An energy chain behind a gantry's beam has to follow the carriage. This part links the two.

Datum: the carriage's flat back face, at the level of the chain's top; x points away from the carriage, z up.

- The chain's end link hangs below z 0, centred on x 101. It is 93 mm wide and takes two M6 screws at x 81 and 121.
- The carriage has two M6 threads, 26 mm apart across, at z 32.
- Cable glands begin 42 mm to one side of the centre, and the back face ends at z 53.
- Load: half the chain with its lines, about 20 N. Allow 50 N down, and 50 N along the travel, for jerks at 400 mm/s.
- Damp air; three pieces a year.

A plain angle is enough: 3 mm S235, laser-cut, folded once and painted. It is 50 mm wide, so it stays 17 mm clear of the glands. The upright leg is 44 mm high and ends below the top of the carriage's back.

The long leg reaches to x 147.5, the chain's outer edge, so the end link lies against it over its full width. With 50 N at the chain's middle the bend sees 50 x 98 / (50 x 3² / 6) = 65 N/mm², and the leg sags about 0.7 mm. A chain doesn't mind that. At 2 mm it would sag more than 2 mm.

Along the travel the leg is loaded on edge and hardly moves. The two carriage screws take that as 50 x 101 / 26 = 194 N each. All four holes are 6.6 mm.

CAD program (CadQuery, mm):

```python
"""Tow bracket. The origin lies on the carriage's back face, level with the chain's top.
Here x points toward the carriage, against the brief's x: the long leg runs to x -147.5."""

import cadquery as cq

BOTH = (-1, 1)
CLEAR = {3: 3.4, 4: 4.5, 5: 5.5, 6: 6.6, 8: 9, 10: 11}
BEND_R = {2: 2, 3: 3, 4: 4, 5: 5, 6: 8, 8: 10, 10: 12}  # inside radius by thickness
CHAIN_W = 93
LINK_SCREWS = 40
Y_CHAIN_X = -248
TOW_BRACKET_T, TOW_BRACKET_W, TOW_BRACKET_H, TOW_BRACKET_SCREWS = 3, 50, 44, 26
BEAM_W = 200
GUIDE_BAR_T = 20
GUIDE_SEAT_T = 5
BAR_FACE = BEAM_W / 2 + GUIDE_SEAT_T + GUIDE_BAR_T
BRACKET_X = BAR_FACE + 2
APRON_T = 20
APRON_X = -BRACKET_X

TOW_BRACKET_FIXINGS = [(s * TOW_BRACKET_SCREWS / 2, TOW_BRACKET_H - 12) for s in BOTH]

middle = Y_CHAIN_X - APRON_X + APRON_T
end = middle - CHAIN_W / 2

bracket = (
    cq.Workplane("XZ")
    .polyline([
        (0, TOW_BRACKET_H),
        (0, 0),
        (end, 0),
        (end, TOW_BRACKET_T),
        (-TOW_BRACKET_T, TOW_BRACKET_T),
        (-TOW_BRACKET_T, TOW_BRACKET_H),
    ])
    .close()
    .extrude(TOW_BRACKET_W / 2, both=True)
    .edges(cq.selectors.NearestToPointSelector((0, 0, 0)))
    .fillet(BEND_R[TOW_BRACKET_T] + TOW_BRACKET_T)
    .edges(cq.selectors.NearestToPointSelector((-TOW_BRACKET_T, 0, TOW_BRACKET_T)))
    .fillet(BEND_R[TOW_BRACKET_T])
)

carriage_holes = (
    cq.Workplane("YZ")
    .pushPoints(TOW_BRACKET_FIXINGS)
    .circle(CLEAR[6] / 2)
    .extrude(-TOW_BRACKET_T)
)
chain_holes = (
    cq.Workplane("XY")
    .pushPoints([(middle + s * LINK_SCREWS / 2, 0) for s in BOTH])
    .circle(CLEAR[6] / 2)
    .extrude(TOW_BRACKET_T)
)

result = bracket.cut(carriage_holes).cut(chain_holes)
```
